- Middle tube of a torch-shaped laser: holds the cell and driver, joins tail cap and diode holder, and conducts between them.
- Datum: the shoulder that the cap meets; distances run forward.
- Tail cap: 22 mm outside, thread M20 × 0.75 ending 3.5 mm behind the datum, then a 20.3 mm sleeve. A ring inside ends 10.4 mm behind. Seal: O-ring 18.5 × 1, squeezed 20 %.
- Cell: 16.6 × 34.5 mm, starting at -1.9 mm. Then 11.6 mm for a spring and 26.8 mm of driver board, 14.8 mm wide.
- Diode holder: M18 × 0.75, 8.5 mm long; its 22 mm flange meets the barrel 6 mm beyond the board's front end.
- Clamp ring: 22.6 mm bore, from 37 to 59 mm; four M3 screw tips press on the barrel there.
- The user grips it to unscrew the cap.
- 20,000 a year; indoors, damp cloth.

What lies inside gives the length: -1.9 + 34.5 + 11.6 + 26.8 + 6 = 77 mm from shoulder to holder flange. A 10 mm spigot goes into the cap and stops 0.4 mm short of the ring there.

Turned 6061-T6 tube is light and conducts. It is anodised, with threads and contact faces masked because the coating insulates.

The bore is 17.25 mm, 0.3 mm a side round the cell. With 22 mm outside, the wall under the clamp screws is 2.4 mm, and the surface there stays round. The front is tapped 10 mm deep for the 8.5 mm holder thread.

The O-ring groove is 18.7 mm across, which leaves the cord 0.8 mm under the cap's sleeve. This is the thinnest place, 0.73 mm of wall, and a plain 20.1 mm land beside it steadies the joint.

Six flats, 20.3 mm across, run from 4 to 35 mm. They give the fingers a hold next to the cap and end before the clamp ring.

The model, in OpenSCAD:

```openscad
// Barrel. Origin: the shoulder that the tail cap meets.

$fn = 96;

BODY_D = 22;
BARREL_L = 77;
FLATS = 6;
FLATS_AF = 20.3;
FLATS_FROM = 4;
FLATS_TO = 35;
TAIL_THREAD = [20, 0.75];
HOLDER_THREAD = [18, 0.75];
CELL_BORE = 17.25;
GLAND_D = 18.7;
GLAND_W = 1.3;
LAND_D = 20.1;
TAIL_SPIGOT = 10;
TAIL_GLAND = 2.6;
BARREL_TAPPED = 10;

eps = 0.01;

// A solid of revolution about z, from [diameter, z] corners.
module turned(outline) {
    rotate_extrude()
        polygon([for (p = outline) [p[0] / 2, p[1]]]);
}

BARREL_OUT = [
    [TAIL_THREAD[0] - 1, -TAIL_SPIGOT],
    [TAIL_THREAD[0], 0.5 - TAIL_SPIGOT],
    [TAIL_THREAD[0], -TAIL_GLAND],
    [GLAND_D, -TAIL_GLAND],
    [GLAND_D, GLAND_W - TAIL_GLAND],
    [LAND_D, GLAND_W - TAIL_GLAND],
    [LAND_D, 0],
    [BODY_D - 0.4, 0],
    [BODY_D, 0.2],
    [BODY_D, BARREL_L - 0.2],
    [BODY_D - 0.4, BARREL_L]
];

BARREL_IN = [
    [HOLDER_THREAD[0], BARREL_L],
    [HOLDER_THREAD[0], BARREL_L - BARREL_TAPPED],
    [CELL_BORE, BARREL_L - BARREL_TAPPED],
    [CELL_BORE, -TAIL_SPIGOT]
];

module flats() {
    translate([0, 0, FLATS_FROM])
        linear_extrude(FLATS_TO - FLATS_FROM)
            difference() {
                circle(r = BODY_D);
                circle(d = FLATS_AF / cos(180 / FLATS), $fn = FLATS);
            }
}

module barrel() {
    difference() {
        turned(concat(BARREL_OUT, BARREL_IN));
        flats();
    }
}

barrel();
```
